Design the piece that joins a front caster to the rocking beam of a mobile robot base. Datum is the caster's swivel axis, at the top of its plate. The plate is 60 mm square and takes four M5 screws from below, on a 46 mm square; they reach 5.5 mm past it. The beam lies behind the caster, 24 mm wide, its middle 11 mm outboard of the swivel. Its seat is 6 mm above the caster plate and runs from 49 to 82 mm behind the swivel. Two M6 screws come down through it at 57 and 75 mm and reach 5 mm below the seat.

The wheel touches the floor 20 mm off the swivel and can swing to any side. It bears 136 N at full load; design for 400 N over sills. The frame's side plate ends 48 mm behind the swivel, with its outer face 12 mm inboard, and must not be touched. A 20 mm rubber buffer stops the rocking by meeting this piece from below, 19 mm outboard and 69 mm behind the swivel. 400 a year, left and right.

Caster plate and beam seat are parallel and 6 mm apart, so a flat 6 mm plate fills the step without a bend. I laser-cut it from S355, tap it and zinc plate it. All six threads are in the plate itself, which saves nuts. Being flat, it serves the other side turned over.

The worst case is the wheel swung forward: 400 N acts 20 + 49 = 69 mm ahead of the beam's end, so 27.6 N m. The arm is 34 mm wide there, with a section modulus of 34.4 x 6² / 6 = 206 mm³, which gives 134 MPa. S355 has more than twice that.

The pad is 62 mm square, just over the caster's plate. From there the arm narrows to the beam's 24 mm. Its inner edge is drawn in at the waist and passes the side plate with about 5 mm to spare.

The model, in CadQuery:

```python
"""Caster arm. Stands about the caster's swivel; it is turned over for the right side."""

import cadquery as cq


def four(x, y, about=(0, 0)):
    return [(about[0] + i * x, about[1] + j * y) for i in (1, -1) for j in (1, -1)]


def two(x, about=(0, 0)):
    return [(about[0] + i * x, about[1]) for i in (1, -1)]


CARRIER_X = 106
CARRIER_W = 24
ARM_T, ARM_ROOT, ARM_WAIST, ARM_PAD = 6, -64, (88, -100), 62
ARM_HOLES = [(CARRIER_X, y) for y in (-70, -88)]
CASTERS_AT = four(95, 145)
FRONT_CASTERS_AT = CASTERS_AT[1::2]
CASTER_HOLES = four(23, 23)


def shifted(points, by):
    return [(x + by[0], y + by[1]) for x, y in points]


back, pad = [-v for v in FRONT_CASTERS_AT[0]], ARM_PAD / 2
root = shifted([ARM_WAIST, *two(CARRIER_W / 2, (CARRIER_X, ARM_ROOT))[::-1]], back)
arm = (
    cq.Workplane("XY")
    .polyline([(pad, pad), *root[::-1], (-pad, pad), (-pad, -pad), (pad, -pad)])
    .close()
    .extrude(ARM_T)
    .edges("|Z")
    .fillet(4)
    .faces(">Z")
    .workplane(origin=(0, 0, 0))
    .pushPoints(CASTER_HOLES)
    .hole(5)  # tapped
    .pushPoints(shifted(ARM_HOLES, back))
    .hole(6)  # tapped
)

result = arm
```
